A garden hose has a sheath of hooked steel strip, 0.2 mm thick, that takes all the pull. This piece holds the sheath's end from outside. Datum: the rear face of a steel washer that it butts against; distances run back from there.

- Inner support tube, as finally assembled: 14 mm outside, narrowed to 13.2 mm from 2.5 to 14.5 mm, with two rounded grooves about 0.3 mm deep at 5 and 12 mm, then 14 mm again up to 30.5 mm. The piece must lock to it.
- Sheath: 16 mm outside, 14.2 mm bore, right-hand spiral of 5.3 mm pitch. Its 0.9 mm wall includes 0.1 mm of play. It lies over the support tube, with its end near 16.4 mm, and needs a stop there.
- A 17 mm bore must slide over everything.
- Pull: 1,000 N. The sheath must neither slide nor unscrew.
- Wet, outdoors.
- Quantity: 400,000 a year.

Nothing can be screwed or welded to 0.2 mm strip cheaply, so the shell is crimped. It is deep drawn from 0.7 mm stainless 304, slid over the sheath and closed in place.

Crimped, its wide part has a 15.4 mm bore. That leaves 0.7 mm above the support tube for a 0.9 mm sheath wall, which takes up the play and squeezes the hooks. Three rings at 21, 24.5 and 28 mm press about 0.28 mm deeper. They run straight round while the strip runs in a spiral, so the sheath can't screw itself out past them.

The wall fills the room: 15.4 + 1.4 = 16.8 mm, 0.1 mm a side inside the 17 mm bore. A thick wall matters because it has to hold the squeeze.

In front, a cone narrows to the neck and gives the sheath its stop. The neck follows the support tube into both grooves, which locks the two together. The bore face is rounded by 0.8 mm at every bend.

The part in CadQuery (millimetres):

```python
"""Outer shell. Its neck is crimped into the inner shell, which is the brief's support tube. Its wide part squeezes the sheath,
and three rings key across the sheath's spiral bands and the groove between them.
The brief's datum is at z = -14.5 (STEP_Z), and its distances run back along -z."""

from math import cos, radians, tan
import cadquery as cq

SLOPE = tan(radians(30))  # cones
SHEATH_D = 16
SHEATH_BORE = 14.2
STEP_Z = -14.5
FIX_T = 1.5
SHELL_T = 0.4
INNER_D = 14
SHELL_END = -45
OUTER_T, OUTER_R = 0.7, 0.8  # the outer shell is thicker, since it holds the squeeze on the sheath
PINCH_D, PINCH_Z, SHOULDER_Z = 13.2, -17, -29  # between the shells as crimped over the barbs of a nipple, which squeezes the water tube on them by a quarter
PINCH_BEAD, PINCH_BEAD_W = 0.35, 2.4  # rings of the crimp over the barbs: depth, width
CRIMP_BEAD, CRIMP_BEAD_W, CRIMP_BEAD_ZS = 0.4, 1.4, (-35.5, -39, -42.5)  # rings that key into the sheath: depth before rounding, width, places
SQUEEZE = 0.2
CRIMP_D = INNER_D + SHEATH_D - SHEATH_BORE - 2 * SQUEEZE
SHEATH_Z = SHOULDER_Z - (CRIMP_D - PINCH_D) / 2 / SLOPE  # the sheath butts on the shoulder of the outer shell
TAIL_Z = STEP_Z + FIX_T + SHELL_T  # shoulder of the nipple, in front of the washer and the inner shell's flange
BARBS = 4
BARB_PITCH = 3.5
BARB_CONE = 2.2
BARB_LAND = 0.3
NIPPLE_L = 18
TIP_Z = TAIL_Z - NIPPLE_L
BARB_ZS = [TIP_Z + k * BARB_PITCH for k in range(BARBS)]


def bends(points, radius, thickness=0):
    """Start, middle and end of the arc at each corner, moved outward by the thickness."""
    arcs = []
    for a, p, b in zip(points, points[1:], points[2:]):
        u, v = (p - a).normalized(), (b - p).normalized()
        half_turn = u.getAngle(v) / 2
        reach = radius * tan(half_turn)
        middle = p + (v - u).normalized() * (radius / cos(half_turn) - radius)
        places = [(p - u * reach, u), (middle, (u + v).normalized()), (p + v * reach, v)]
        arcs.append([(q.x - thickness * t.y, q.y + thickness * t.x) for q, t in places])
    return arcs


def wall(points, thickness, bend):
    """Half of a thin shell: (diameter, z) points of its inner face from the mouth backward, with round bends."""
    points = [cq.Vector(d / 2, z) for d, z in points]
    mouth, end = points[0], points[-1]
    half = cq.Workplane("XZ").moveTo(mouth.x, mouth.y)
    for start, middle, stop in bends(points, bend):
        half = half.lineTo(*start).threePointArc(middle, stop)
    half = half.lineTo(end.x, end.y).lineTo(end.x + thickness, end.y)
    for start, middle, stop in reversed(bends(points, bend, thickness)):
        half = half.lineTo(*stop).threePointArc(middle, start)
    return half.lineTo(mouth.x + thickness, mouth.y).close()


def beads(d, depth, width, zs):
    return [point for z in zs for point in ((d, z + width / 2), (d - 2 * depth, z), (d, z - width / 2))]


def pinch():
    """Where both shells are crimped together over the barbs; two rings between the crests lock them to each other."""
    zs = [z + BARB_CONE + BARB_LAND / 2 + BARB_PITCH / 2 for z in BARB_ZS[-2::-2]]
    return [(INNER_D, PINCH_Z + (INNER_D - PINCH_D) / 2 / SLOPE), (PINCH_D, PINCH_Z), *beads(PINCH_D, PINCH_BEAD, PINCH_BEAD_W, zs), (PINCH_D, SHOULDER_Z)]


shell = wall([(INNER_D, STEP_Z), *pinch(), (CRIMP_D, SHEATH_Z), *beads(CRIMP_D, CRIMP_BEAD, CRIMP_BEAD_W, CRIMP_BEAD_ZS),
              (CRIMP_D, SHELL_END)], OUTER_T, OUTER_R).revolve(360, (0, 0, 0), (0, 1, 0))

result = shell
```
